A key-driven crank raises and lowers two lock bars at the back of a tool cabinet, and this piece links them to it, 2,000 a year. From the crank's axis, the 6 mm pin turns at a radius of 12 mm from straight up to the right; the bars' front faces lie 25.4 mm behind the pin's middle, centred 183.25 mm left and 312.75 mm right, with M4 threads 8 mm either side of each centre and 26 mm below the axis when lifted. After a fall of 12 mm the link must rest on two guides, 46 mm wide, whose tops are 47 mm below the axis, and from there it must be free to rise 6 mm. The cabinet's top is 24.8 mm above the axis, and a drawer's rear rim, 35 mm below it, reaches to 19.6 mm behind the pin; the whole moving set weighs 1.7 kg.

With only 17 N to carry, shape matters more than strength, so 1.2 mm DC01 will do. Pin and bars lie in different planes, and the drawer's rim is in the way below. I fold a Z: a lower flange on the bars' faces, a shelf forward above the rim, and an upright at the pin.

The upright has a window 24 mm wide and 21 mm high, and its upper edge hangs on the pin. The pin moves 12 mm sideways and keeps 3 mm at each end. When the set is down, the window lets it rise 15 mm, so a drawer can push the bars up without turning the key.

The lower flange stands 12 mm above the guides when lifted, and is its own stop. It runs 23 mm past each bar's centre, to cover the guides. Four 4.5 mm holes take the M4 screws. It is laser cut, folded and zinc plated.

CAD program (FreeCAD, mm):

```python
"""Cross bar, drawn lifted. It hangs on the crank by the upper edge of a window, and is free to rise off it.

The origin is midway across the cabinet's width and depth, level with the underside of its body; Z is up, the front
is toward -Y. The crank's axis runs along Y at X = 0, Z = LOCK_Z, and the pin's middle is at Y = PIN_Y.
"""

import FreeCAD as App
import Part
from FreeCAD import Vector

T = 1.2  # sheet thickness of this bar, the guides and the cabinet's body
PLAY = 0.6  # between cut, folded and coated pieces
WIDTH = 1067
DEPTH = 460
POST = 51
CENTRE_X, CENTRE_W = 129.5, 27
BACK = DEPTH / 2 - 2 * T
OPENING = WIDTH / 2 - POST
BANKS = {"Top": (-OPENING, OPENING), "Wide": (-OPENING, CENTRE_X - CENTRE_W / 2), "Narrow": (CENTRE_X + CENTRE_W / 2, OPENING)}
BANK_X = {bank: (left + right) / 2 for bank, (left, right) in BANKS.items()}
LOCK_Z = 732
ROD_D = 6
THROW = 12
PIN_Y = 184
CATCH_X = {"Top": (BANK_X["Wide"], BANK_X["Narrow"]), "Wide": (0,), "Narrow": (0,)}
GUIDE_W = 46
GUIDE_H = 20
BAR_X = CATCH_X["Top"]
BAR_Y = BACK - GUIDE_H + T + PLAY
SHELF_Z = 719
BAR_SCREW_Z = 706
BAR_SCREW_PITCH = 16
GUIDE_TOP = 685  # the cross bar rests here when locked

y, edge = BAR_Y - T / 2, LOCK_Z + THROW + ROD_D / 2
start, end = BAR_X[0] - GUIDE_W / 2, BAR_X[1] + GUIDE_W / 2
middle = (start + end) / 2
bottom, top = GUIDE_TOP + THROW, edge + ROD_D
h = T / 2


def corner(shape, y, z):
    """The edge along X that passes through y, z."""
    point = Vector(middle, y, z)
    return min(shape.Edges, key=lambda e: e.CenterOfMass.distanceToPoint(point))


# Sheet folded along a middle line, with a bend radius of 1.5 T on that line
profile = [
    (y + h, bottom),
    (y + h, SHELF_Z + h),
    (PIN_Y + h, SHELF_Z + h),
    (PIN_Y + h, top),
    (PIN_Y - h, top),
    (PIN_Y - h, SHELF_Z - h),
    (y - h, SHELF_Z - h),
    (y - h, bottom),
]
points = [Vector(start, py, pz) for py, pz in profile]
bar = Part.Face(Part.makePolygon(points + points[:1])).extrude(Vector(end - start, 0, 0))
bar = bar.makeFillet(2 * T, [corner(bar, y + h, SHELF_Z + h), corner(bar, PIN_Y - h, SHELF_Z - h)])
bar = bar.makeFillet(T, [corner(bar, y - h, SHELF_Z - h), corner(bar, PIN_Y + h, SHELF_Z + h)])

screw_holes = [
    Part.makeCylinder(4.5 / 2, DEPTH, Vector(x + side * BAR_SCREW_PITCH / 2, 0, BAR_SCREW_Z), Vector(0, 1, 0))
    for x in BAR_X
    for side in (-1, 1)
]

window_h = THROW + 1.5 * ROD_D
window = Part.makeBox(THROW + 2 * ROD_D, DEPTH, window_h, Vector(-ROD_D, 0, edge - window_h))

result = bar.cut(screw_holes + [window])
Part.show(result)
```
